- A skid under the nose of a quadcopter. It should meet a bump before the floor plate's edge does when the craft noses into rough ground.
- It lies against the underside of that plate, held by two M3 screws 32 mm apart that come up from below.
- Datum: midway between the screws, forward positive. The plate's edge reaches 5 mm forward at the screws and 3 mm in the middle.
- Worst load: the loaded craft's whole weight, 61 N, pushing up on the foremost point.
- Grit and grass; it will be scraped and replaced.
- One a craft, 3,000 a year, as cheap as possible.

This is a wearing part that should cost almost nothing, so it is a small flat piece routed from phenolic laminate, 2.5 mm thick. It measures 42 mm across and 16.5 mm fore and aft.

A rounded chin in the middle reaches 11.5 mm ahead of the screws, which is 6.5 mm beyond the plate's foremost edge. It therefore touches first. With 61 N at its tip, 5.5 mm ahead of a root 14.7 mm wide, the stress is 61 x 5.5 / (14.7 x 2.5² / 6) = 22 MPa, well within the sheet's strength.

The ends are rounded at 5 mm about each 3.2 mm screw hole, and the rear edge is hollowed to save weight. With only two screws to undo, a worn lip is soon changed.

The model, in CadQuery:

```python
"""Front lip. Origin midway between the screws, on the underside; forward is -y."""

import math
import cadquery as cq

FRONT_LIP_T = 2.5
M3_CLEAR = 3.2
NOSE_POST = (16, -151)


def both(*points):
    """Places on the +x side with their mirror images."""
    return [(side * x, y) for x, y in points for side in (1, -1)]


def mirrored(half):
    """A whole outline from its +x half, listed from nose to tail."""
    return half + [(-x, *rest) for x, *rest in reversed(half) if x]


def belt(circles):
    """The outline of a taut line that runs anticlockwise round circles (x, y, r); a negative r is a hollow of the outline."""
    runs = []
    for (x0, y0, r0), (x1, y1, r1) in zip(circles, circles[1:] + circles[:1]):
        heading = math.atan2(y1 - y0, x1 - x0) - math.asin((r1 - r0) / math.hypot(x1 - x0, y1 - y0))
        out = cq.Vector(math.sin(heading), -math.cos(heading))
        runs.append((cq.Vector(x0, y0) + out * r0, cq.Vector(x1, y1) + out * r1))
    outline = cq.Workplane("XY").moveTo(runs[0][0].x, runs[0][0].y)
    for (_, end), (onward, _) in zip(runs, runs[1:] + runs[:1]):
        outline = outline.lineTo(end.x, end.y).tangentArcPoint((onward.x, onward.y), relative=False)
    return outline.close()


chin = 6
thickness = FRONT_LIP_T

x = NOSE_POST[0]
result = (
    belt(mirrored([(0, -chin, 5.5), (10, -9, -4), (x, 0, 5), (0, 22, -18)]))
    .pushPoints(both((x, 0)))
    .circle(M3_CLEAR / 2)
    .extrude(thickness)
)
```
